- Needed: the cover of a six-pole switch with which a technician sets a pump controller's options from the side of its board.
- Datum: centre of the tail grid, on the board; the technician is on the -Y side, where the board ends at Y = -10.6.
- Sliders: six, 1.4 mm square, 2.54 mm apart from X = -6.35 to 6.35. Each moves 2 mm, its centre going from 4.1 to 6.1 mm above the board. They reach from Y = -6.5 to -8.5 and must stand out far enough for a fingertip or pen.
- The cover must stop each slider at both ends, against up to 8 N.
- Back: a base plate, 16.4 x 8.8 mm, closes it at Y = -2.3; leads leave there 1.29 and 8.91 mm above the board.
- A screw's free zone starts at X = 9.4; the ceiling is at 15 mm.
- 0 to 50 °C, UL 94 V-0.
- 2,000 a year.

The sliders face sideways, so the cover stands upright on the board with its slots in the front face. It is injection moulded in PBT-GF30 V0, which is hard enough for the slot ends to serve as stops.

Each slot is 1.5 mm wide, which gives the slider 0.05 mm on either side, and 3.4 mm high: the 1.4 mm slider plus its 2 mm travel. It goes right through the front wall, which at 1.2 mm thick lets the slider stand out 0.8 mm. A push of 8 N bears on 1.4 x 1.2 mm, or about 5 MPa. Between slots 1.04 mm of wall remains.

The cover is 17.8 mm long, 0.5 mm short of the screw's zone, 5.4 mm deep and 10.2 mm high. That height takes in the upper leads and leaves 0.7 mm above and below the base plate. There is a narrow slit at each end, near the back. Contacts and detents come inside the bought switch. A cover that was solid behind its slots would have no room for them, and the sliders could not reach them. So a cavity from the back, 15.6 x 8 mm and 4.2 mm deep, opens the slots from behind, and the sliders meet the contacts and detents at Y = -6.5. It leaves 1.1 mm of wall at the ends, top and bottom, and 0.6 mm at the slits. The base plate covers it and overlaps its edge by 0.4 mm all round.

The part in OpenSCAD (millimetres):

```openscad
// Option switch.

$fn = 96;

PITCH = 2.54;
POLES = 6;
SWITCH_L = 17.8;
SWITCH_T = 5.4;
SWITCH_H = 10.2;
SWITCH_BACK = 2.3;
SLIT = [0.5, 0.3, 8];  // at each end of the cover
SLIT_INSET = 0.8;
SLIDER = 1.4;
SLOT_DEEP = 1.2;
SLOT_PLAY = 0.1;
TRAVEL = 2;
CAVITY = [15.6, SWITCH_T - SLOT_DEEP, 8];  // room for contacts and detents, open at the back
eps = 0.01;

module slit() {
    translate([SWITCH_L / 2 - SLIT[0], -SWITCH_BACK - SLIT_INSET - SLIT[1] / 2, -eps])
        cube([SLIT[0] + eps, SLIT[1], SLIT[2] + eps]);
}

module slot() {
    width = SLIDER + SLOT_PLAY;
    height = SLIDER + TRAVEL;
    translate([-width / 2, -SWITCH_BACK - SWITCH_T - eps, (SWITCH_H - height) / 2])
        cube([width, SLOT_DEEP + 2 * eps, height]);  // through into the cavity
}

module cavity() {
    translate([-CAVITY[0] / 2, -SWITCH_BACK - CAVITY[1], (SWITCH_H - CAVITY[2]) / 2])
        cube([CAVITY[0], CAVITY[1] + eps, CAVITY[2]]);
}

module cover() {
    difference() {
        translate([-SWITCH_L / 2, -SWITCH_BACK - SWITCH_T, 0])
            cube([SWITCH_L, SWITCH_T, SWITCH_H]);

        for (side = [0, 1])
            mirror([side, 0, 0])
                slit();

        for (i = [0 : POLES - 1])
            translate([(i - (POLES - 1) / 2) * PITCH, 0, 0])
                slot();

        cavity();
    }
}

cover();
```
